- Carries the flight battery of a survey aircraft: 190 × 76 × 65, 1.95 kg.
- Datum: front end of the tray's recess in the fuselage, on the centreline.
- Recess: 128.6 wide, 3 deep, with ledges that start 54 from the centreline. The next floor begins 299 behind the datum. 10 is free underneath.
- The pack's centre is set anywhere from 113 to 203 behind the datum, to balance the aircraft.
- Two straps, 20 × 1.5, pass round pack and tray at 122 and 184, coming down 39 to each side.
- A stop bar moves with the pack, 106 ahead of its centre, on two M3 screws 64 apart.
- Hook-and-loop strips, 25 × 50, lie crosswise under the pack.
- Load: 73 N downward; jolts in belly landings.
- 2,000 a year.

A flat plate does this job. I take 3 mm polycarbonate, because the straps jerk at narrow slots in every landing and it bends where plywood would split. It chars under a laser, so it is routed. The slots' 2.2 corner radii let a 4 mm cutter through.

The plate is 298 × 128 and rests 10 on each ledge. Twelve openings of 31 × 14 save mass and leave rungs 27 wide, at a pitch of 58, for the 25 mm strips.

Across the 108 span the pack's 73 N, resting on strips 50 long, gives 1,515 N mm. At the pack's worst place the rungs and lands under it add up to 81 mm of width, or 122 mm³: 12 MPa, which is low for this plastic.

Two slots 93 × 5 give the stop's M3 screws their full 90 of travel. Four slots of 24 × 5 take the straps.

The part in build123d (millimetres):

```python
"""Battery tray. The origin is the middle of its underside, 149.3 behind the datum; x runs aft, y to the right, z up.

TRAY_X, BATTERY_X, BATTERY_RANGE, STOP_X and STRAPS_X count from a point on the aircraft 231.7 ahead of the datum.
"""

from build123d import *

PLY = 3
SIDES = (1, -1)  # right, left
FLOOR_WIDTH = 128
TRAY_X, TRAY, TRAY_R = 381, 298, 8
BATTERY_X, BATTERY = 348, (190, 76, 65)  # balances the aircraft as made at 27% of the mean chord
BATTERY_RANGE = (345, 435)  # the pack's travel; at the rear end it gives the same balance to an airframe of 40 kg/m3 EPO
BATTERY_STOP = (80, 22, 12)
STOP_SCREWS = 64
STOP_PAD = (76, 30, 5)  # cushions the pouch, and keeps it from the thumb screws
STOP_X = BATTERY_X - (BATTERY[0] + BATTERY_STOP[2]) / 2 - STOP_PAD[2]
STOP_SLOT = (BATTERY_RANGE[1] - BATTERY_RANGE[0] + 3, 5, 2.2)
STOP_SLOTS = [(sum(BATTERY_RANGE) / 2 + STOP_X - BATTERY_X - TRAY_X, side * STOP_SCREWS / 2) for side in SIDES]
STRAPS_X = (354, 416)
STRAP_SLOT, STRAP_SLOTS = (24, 5, 2.2), [(x - TRAY_X, side * (BATTERY[1] / 2 + 1)) for x in STRAPS_X for side in SIDES]
TAPES = 5
TAPE_PITCH = 58
TRAY_SLOT, TRAY_SLOTS = (31, 14, 4), [(TAPE_PITCH * (i + 1 - TAPES / 2), 18 * j) for i in range(TAPES - 1) for j in (-1, 0, 1)]

with BuildPart() as tray:
    with BuildSketch():
        RectangleRounded(TRAY, FLOOR_WIDTH, TRAY_R)
        with Locations(*STRAP_SLOTS):
            RectangleRounded(*STRAP_SLOT, mode=Mode.SUBTRACT)
        with Locations(*STOP_SLOTS):
            RectangleRounded(*STOP_SLOT, mode=Mode.SUBTRACT)
        with Locations(*TRAY_SLOTS):
            RectangleRounded(*TRAY_SLOT, mode=Mode.SUBTRACT)
    extrude(amount=PLY)

result = tray.part
```
